Between each pair of panelled links in a bracelet sits a short connector, hinged to both. 220,000 are needed a year.

Measured from one pin axis, along the band:
- The second pin axis is at 4.8 mm.
- Each panelled link enters with a tongue 3.7 mm wide, round about the pin at 1.1 mm radius. Its full 7.3 mm body starts 1.3 mm outside the pin.
- The pins are 1.0 mm in diameter and 7.0 mm long, with a 1.1 mm knurl over the last 1.3 mm. They must be fast in the connector, and must not show beyond its flanks. In two connectors of each bracelet, one of the pins is instead a split spring pin, 1.0 by 7 mm, with no knurl; its legs bow out to 1.08 mm within one arm, and it comes out to size the band.
- Side play at the tongue: 0.2 to 0.4 mm.
- The backs of the links lie 1.1 mm below the pins, their panels 2.2 mm above. The connector's front shows between the panels and should catch the light without standing above them.
- It passes on a pull of 50 N, and is worn against the skin in sweat.

Two tongues in line, with pins held on both sides of each, lead to an H: two rails joined by a cross bar. The rails run straight from pin to pin, so the 50 N pull does not bend the cross bar.

The forks are 4.0 mm wide, for 0.3 mm of side play, and each rail is 1.65 mm wide, enough to hold the whole knurl. The fork floors lie 1.4 mm from the pins. They clear the round tongues by 0.3 mm and leave a 2.0 mm cross bar.

It is moulded from 316L powder, gated at the cross bar. Both arms of a fork are then drilled 1.0 mm in one stroke, so they line up and the knurl has 0.1 mm to bite. A split pin's legs are squeezed in by 0.08 mm and grip by their spring. The arms are round about the pins at 1.1 mm, inside the links' 1.3 mm shoulders.

For the light, the front sweeps up into a round ridge 1.75 mm above the pins, 0.45 mm below the panels' crowns.

The part in CadQuery (millimetres):

```python
"""Connector."""

import math

import cadquery as cq

WIDTH = 7.3
EYE_R = 1.1  # tongues and arms are round about their pins
EDGE_R = 0.3
EDGE_BREAK = 0.2  # a chamfer on tongues and forks, which tumbling rounds
TONGUE_W = 3.7
FORK_W = TONGUE_W + 0.3
FORK_FLOOR = EYE_R + 0.3  # from the pin
FORK_R = 0.4
PIN_D = 1.0
CROWN = 2.2  # height
CONNECTOR_SPAN = 4.8
RIDGE_R, RIDGE_TOP, RIDGE_BLEND = 1.1, 1.75, 2.5  # the arms sweep up into the ridge

# The connector's side view: round ends, and a ridge across the front.
middle = CONNECTOR_SPAN / 2
ridge_z = RIDGE_TOP - RIDGE_R
blend_rise = EYE_R + RIDGE_BLEND - ridge_z  # from the ridge's centre to the blend's
blend_run = math.sqrt((RIDGE_R + RIDGE_BLEND) ** 2 - blend_rise**2)
share = RIDGE_R / (RIDGE_R + RIDGE_BLEND)
ridge_run = blend_run * share  # where the blend meets the ridge
ridge_meet = ridge_z + blend_rise * share

side = (
    cq.Workplane("YZ")
    .moveTo(0, -EYE_R)
    .lineTo(CONNECTOR_SPAN, -EYE_R)
    .tangentArcPoint((CONNECTOR_SPAN, EYE_R), relative=False)
    .lineTo(middle + blend_run, EYE_R)
    .tangentArcPoint((middle + ridge_run, ridge_meet), relative=False)
    .tangentArcPoint((middle - ridge_run, ridge_meet), relative=False)
    .tangentArcPoint((middle - blend_run, EYE_R), relative=False)
    .lineTo(0, EYE_R)
    .tangentArcPoint((0, -EYE_R), relative=False)
    .close()
)

# The side view drawn across the band, with the edges of both flanks rounded.
piece = side.extrude(WIDTH / 2, both=True).faces("<X or >X").edges().fillet(EDGE_R)

floor = CONNECTOR_SPAN - FORK_FLOOR
fork = cq.Workplane("XY").box(FORK_W, WIDTH, 2 * CROWN).edges("|Z").fillet(FORK_R)
piece = piece.cut(fork.translate((0, FORK_FLOOR - WIDTH / 2, 0))).cut(
    fork.translate((0, floor + WIDTH / 2, 0))
)


def on_fork(edge):
    """Whether an edge lies wholly within the width of the forks."""
    box = edge.BoundingBox()
    reach = FORK_W / 2 + 0.1
    return box.xmin > -reach and box.xmax < reach


piece = piece.edges("not |Z").filter(on_fork).chamfer(EDGE_BREAK)

pins = (
    cq.Workplane("YZ")
    .pushPoints([(0, 0), (CONNECTOR_SPAN, 0)])
    .circle(PIN_D / 2)
    .extrude(WIDTH, both=True)
)

result = piece.cut(pins)
```
